An equipment rack on a vehicle's rear deck must come off for service. Each of its two rear posts needs a foot that is welded to the post and bolted down.

- Post: 50 mm square tube. Its rear face is flush with the vehicle's rear edge, and nothing may stand out behind it.
- Underneath lies a welded steel pad, 10 mm thick, that will be shaped and tapped M8 to suit the foot.
- Room on the deck: 130 mm ahead of the post's axis, where cables rise, and 80 mm to each side.
- Load on each foot: 300 N down, and a sideways moment of 100 N·m from bumps.
- Bolts go in from above with a socket, beside the standing post.
- 48 a year, painted.

The post stands at the very edge, so the foot can grow only forwards and sideways. I make it a laser-cut S235 plate, 110 × 124 × 6, flush with the post behind and reaching 85 mm ahead of its axis.

Four 9 mm holes take M8 bolts. Two lie beside the post, 45 mm out from its centre. That is 20 mm from the post's face, enough for the weld and a socket. The other two lie 62 mm ahead and 40 mm to each side, so the foot also resists tipping fore and aft.

The sideways moment loads the bolts on one side with about 100 / 0.085 = 1.2 kN together. Over the 20 mm from post to bolt this bends the plate by 24 N·m. The post grips only 50 mm of the plate's 110 mm, so I count on no more than that: across 50 mm of width and 6 mm of thickness it is 80 MPa, about a third of S235's yield. Rounded corners of 6 mm spare shins and paint.

The part in FreeCAD (millimetres):

```python
"""Rack foot."""

import FreeCAD as App
import Part
from FreeCAD import Vector

CLEAR = {3: 3.4, 4: 4.5, 5: 5.5, 6: 6.6, 8: 9, 10: 11, 12: 13.5, 16: 17.5}
RACK_FOOT = (-85, 25, -62, 62, 6)  # x0, x1, y0, y1, corner radius
RACK_FOOT_BOLTS = [(-62, -40), (-62, 40), (5, -45), (5, 45)]
RACK_PLATE_T = 6

x0, x1, y0, y1, radius = RACK_FOOT
t = RACK_PLATE_T

plate = Part.makeBox(x1 - x0, y1 - y0, t, Vector(x0, y0, 0))
# The four upright corner edges
corners = [
    e for e in plate.Edges
    if e.BoundBox.ZLength > t / 2
]
plate = plate.makeFillet(radius, corners)

holes = [
    Part.makeCylinder(CLEAR[8] / 2, t + 2, Vector(x, y, -1))
    for x, y in RACK_FOOT_BOLTS
]

result = plate.cut(holes)
Part.show(result)
```
